A blower hangs on rubber mounts above the roof of its suction duct. Both have a 28 mm air hole on the same axis, and the faces are 2.1 mm apart. We need the seal between them. The flat on the duct round the hole is 44 mm across. The pressure difference is 1.5 kPa. The blower must stay free to tremble on its mounts, or the whole robot hums. The seal goes on the duct before the blower is lowered onto it. Annual need: 100,000.

The seal must close the gap yet pass on little vibration, so it is soft EPDM foam rather than solid rubber. Its cells must be closed, as open ones would let air through the ring. A flat ring needs only a steel-rule die and sheet stock.

The sheet is 3 mm thick. In the 2.1 mm gap it is squeezed by 30%, which keeps it touching both faces as the blower moves. The hole is 28 mm, the same as the air holes, so the ring does not narrow the inlet. The outside is 40 mm, which leaves a 6 mm wide sealing band and stays 2 mm inside the edge of the duct's flat. It is glued to the duct, so it cannot shift when the blower comes down.

The part in CadQuery (millimetres):

```python
"""Fan gasket."""

import cadquery as cq

FAN_INLET = 28

gasket = (
    cq.Workplane("XY")
    .circle((FAN_INLET + 12) / 2)
    .circle(FAN_INLET / 2)
    .extrude(3)
)

result = gasket
```
